Needed: 1,200 a year of the sloping front leg for the two ladder frames of an indoor corner rack. It leans 10° back toward the corner, stands on a pad 22 mm across, and ends level 1,475 mm above that pad. Six rails, 25 mm thick and 50 mm high, meet its inner edge with glued, round-ended tenons of 7.8 x 29.5 mm, 25 mm long and square to that edge; measured along the edge from its foot, they are centred at 101.5, 483.3, 804.2, 1,064.2, 1,283.5 and 1,466.3 mm. The rails are already fixed at their other ends when the leg goes on, and at worst the rack's whole load of 325 N comes down one leg.

All six tenons have to enter at once, so the mortises must be parallel. I rout them square to the inner edge, 8 x 30 mm and 26 mm deep, and the leg slides on in one straight move. The mortises are centred in the thickness, so one pattern serves both frames.

The leg is acacia, 40 x 25 mm. Behind each mortise 14 mm of wood remains, and 8.5 mm on each side. The load is small: 325 N on the 792 mm² beside a mortise is 0.4 MPa.

Both ends are mitred at 10° to lie level. The foot is then 40.6 mm long and 25 mm wide, enough for the 22 mm pad. Above the top mortise, 16.5 mm of wood is left at the edge and 12 mm at the mortise's floor, because the mitre falls away.

The long edges are eased by 1 mm, and the leg is lacquered.

The model, in CadQuery:

```python
"""Leg. Along z from its heel; both ends are cut to lie level, the mortises are square to its edge."""

import cadquery as cq
import math

HEIGHT = 1480
THICK = 25
LEG_WIDTH = 40
RAIL_HEIGHT = 50
LEAN = 10
EASE = 1  # long edges of the planed stock
MORTISE_WIDTH, MORTISE_LENGTH, MORTISE_DEPTH = 8, 30, 26
TOP_SET_DOWN = 6  # keeps the top mortises away from the ends of legs and uprights
SHELF_THICK = 16
SHELF_RADIUS = {1: 355, 2: 290, 3: 235, 4: 190, 5: 155}
LOWEST_TOP = 130
GAPS = (360, 300, 240, 200)  # clear, from the bottom up
PAD_HEIGHT = 5
COS, TAN = (f(math.radians(LEAN)) for f in (math.cos, math.tan))
TIERS = list(SHELF_RADIUS)
TOP_RAIL = len(TIERS) + 1
SHELF_TOP = {n: LOWEST_TOP + sum(gap + SHELF_THICK for gap in GAPS[:n - 1]) for n in TIERS}
RAIL_MIDDLE = {n: top - RAIL_HEIGHT / 2 for n, top in {**SHELF_TOP, TOP_RAIL: HEIGHT}.items()}
SET_DOWN = {n: TOP_SET_DOWN if n == TOP_RAIL else 0 for n in RAIL_MIDDLE}
MORTISE_Z = [z - SET_DOWN[n] for n, z in RAIL_MIDDLE.items()]
LEG_LENGTH = (HEIGHT - PAD_HEIGHT) / COS
LEG_MORTISES = [(z - PAD_HEIGHT) / COS for z in MORTISE_Z]

drop = LEG_WIDTH * TAN
leg = (
    cq.Workplane("XZ")
    .polyline([(0, 0), (LEG_WIDTH, -drop), (LEG_WIDTH, LEG_LENGTH - drop), (0, LEG_LENGTH)])
    .close()
    .extrude(THICK / 2, both=True)
    .edges("|Z")
    .fillet(EASE)
)
mortises = (
    cq.Workplane("YZ")
    .pushPoints([(0, z) for z in LEG_MORTISES])
    .slot2D(MORTISE_LENGTH, MORTISE_WIDTH, 90)
    .extrude(MORTISE_DEPTH)
)

result = leg.cut(mortises)
```
